- Job: join the floor plate and the top plate of a welding robot's pedestal, and hold them apart.
- Datum: the floor, on the robot's upright axis.
- Below: a steel floor plate, 440 × 500 mm, with its top at 25 mm.
- Above: a steel plate, 320 mm square, with its underside at 107 mm. It has a 120 mm central opening, four M16 threads on a 260 mm square, and two 12 mm pins at 136 mm to one side and 96 mm either way across. All of these go through and must stay clear, with room for a weld.
- Load: 1.6 kN of weight, 2,000 N m of overturning and 1,225 N m of twist, in any direction.
- The top plate is faced after joining.
- Workshop floor, spatter. 400 a year.

The gap between the plates is 107 − 25 = 82 mm, so this is a short, stiff spacer. Square tube in S235 welds to both plates and needs only two saw cuts.

I choose 220 × 220 mm. Its sides lie 110 mm from the axis, and the pins begin at 130 mm, which leaves 20 mm for the bead. A 280 mm tube would cover the threads and pins. The tube also stands well outside the 120 mm opening.

With a 10 mm wall the section modulus is about 535,000 mm³, and 2,000 N m gives 3.7 MPa, or about 5 MPa across the corners. Twist adds 1,225,000/(2 × 210² × 10) = 1.4 MPa. Strength would allow a thinner wall; this one is chosen for stiffness. The ends stay as sawn, because facing the top plate later takes out the error of saw and weld.

The model, in CadQuery:

```python
"""Pedestal column. z = 0 is its lower end, on the floor plate, 25 above the floor."""

import cadquery as cq

MOUNT_Z = 130  # floor to the underside of the base
STOCK = 2  # what facing takes off the top plate

PEDESTAL_PLATE = 25
COLUMN = 220
COLUMN_WALL = 10
PEDESTAL_FACED = PEDESTAL_PLATE - STOCK  # the top is faced after welding
COLUMN_LENGTH = MOUNT_Z - PEDESTAL_PLATE - PEDESTAL_FACED
width = COLUMN
height = COLUMN
length = COLUMN_LENGTH
wall = COLUMN_WALL

bore = (
    cq.Workplane("XY")
    .rect(width - 2 * wall, height - 2 * wall)
    .extrude(length)
    .edges("|Z")
    .fillet(wall)
)

tube = (
    cq.Workplane("XY")
    .rect(width, height)
    .extrude(length)
    .edges("|Z")
    .fillet(2 * wall)
    .cut(bore)
)

result = tube
```
